Please design the upper half of the skin over the AUV's payload section. Measure from the section's middle and the hull axis. The joint planes are at ±565 mm, and the clamps there reach in to ±545. The outside must run flush with them at radius 162. The cover lies on ring lands and side rails of radius 156. The rails have M5 threads 8° above the horizontal on both sides, at 0, ±200 and ±400. A like skin closes the lower half at the horizontal plane.

Three foam slices, 80 mm long, are bonded inside, starting at −513, +52.5 and +133. Their crowns are cut flat 151 mm above the axis, which leaves 5 mm under the skin for air to run along. Air gathers at the crown at −475 and +125 and has to get out as the hull floods. Expect sun, salt water, deck knocks and swings of 30 K. We need 12 a year, with no money for production moulds.

Twelve a year without a mould points to vacuum forming. I use ASA, which stands sun and sea, 6 mm thick to fill the step between radius 156 and 162. A plain half cylinder comes off its tool without undercuts, and 0.25 mm is trimmed at the seam.

Heat sets the details. ASA grows about 95 millionths per kelvin, so each end moves 542 × 0.000095 × 30 = 1.5 mm. The cover is 1,085 mm long, which leaves 2.5 mm to each clamp. Only the two screws at the middle have round holes. The other eight sit in countersunk slots with 2 mm of travel either way; relative to the aluminium rails the outermost need about 0.9 mm. Countersinks keep the heads under the surface.

Two 6 mm holes in the crown, at −475 and +125, let the trapped air out.

The part in CadQuery (millimetres):

```python
"""Payload cover. x runs forward from the gimbal centre in the vehicle's tail, so the section's middle is at x = 3275; z runs up from the hull axis."""

import cadquery as cq

HULL_R, WALL, SEAM = 162, 6, 0.25
MID_JOINT, FORE_JOINT = 2710, 3840
RAIL_SCREW_ANGLE = 8
PAYLOAD_SCREW_X = [3275 + 200 * k for k in range(-2, 3)]
AIR_VENT_X, AIR_VENT_D = (2800, 3400), 6  # the payload's bays vent at the crown
SLOT_W, SLOT_PLAY, SHELL_GAP = 6, 2, 2  # this cover is fixed at its middle, and each end moves 1.5 mm in 30 K
CLAMP_W = 40
SKIRT_X = CLAMP_W / 2 + 0.5
SCREW_D, SCREW_SINK = 5.5, 11.6  # M5, its head sunk by 0.2
DEPTH = WALL + 2

SHELL_X = SKIRT_X + SHELL_GAP


def hole_shape(d, sink, depth):
    """What the drill and countersink take away, from 1 mm above the face."""
    return (
        cq.Workplane("XZ")
        .polyline([(0, 1), (sink / 2 + 1, 1), (d / 2, (d - sink) / 2), (d / 2, -depth), (0, -depth)])
        .close()
        .revolve(360, (0, 0, 0), (0, 1, 0))
    )


def slot_shape(sink, depth):
    """A countersunk hole, drawn out along x."""
    half = [(sink / 2 + 1, 1), (SLOT_W / 2, (SLOT_W - sink) / 2), (SLOT_W / 2, -depth)]
    end = hole_shape(SLOT_W, sink, depth)
    return (
        cq.Workplane("YZ")
        .polyline(half + [(-y, z) for y, z in reversed(half)])
        .close()
        .extrude(SLOT_PLAY, both=True)
        .union(end.translate((SLOT_PLAY, 0, 0)))
        .union(end.translate((-SLOT_PLAY, 0, 0)))
    )


x0, x1 = MID_JOINT + SHELL_X, FORE_JOINT - SHELL_X
middle = PAYLOAD_SCREW_X[len(PAYLOAD_SCREW_X) // 2]

shell = (
    cq.Workplane("YZ", origin=(x0, 0, 0))
    .circle(HULL_R)
    .circle(HULL_R - WALL)
    .extrude(x1 - x0)
    .intersect(
        cq.Workplane("XY", origin=(middle, 0, SEAM))
        .box(x1 - x0 + 20, 2 * HULL_R + 20, HULL_R + 10, centered=(True, True, False))
    )
)

vents = (
    cq.Workplane("XY", origin=(0, 0, HULL_R - DEPTH))
    .pushPoints([(x, 0) for x in AIR_VENT_X])
    .circle(AIR_VENT_D / 2)
    .extrude(DEPTH + 1)
)
shell = shell.cut(vents)

screw = hole_shape(SCREW_D, SCREW_SINK, DEPTH)
slot = slot_shape(SCREW_SINK, DEPTH)
for x in PAYLOAD_SCREW_X:
    for angle in (RAIL_SCREW_ANGLE, 180 - RAIL_SCREW_ANGLE):
        cutter = screw if x == middle else slot
        shell = shell.cut(cutter.translate((x, 0, HULL_R)).rotate((0, 0, 0), (1, 0, 0), angle - 90))

result = shell
```
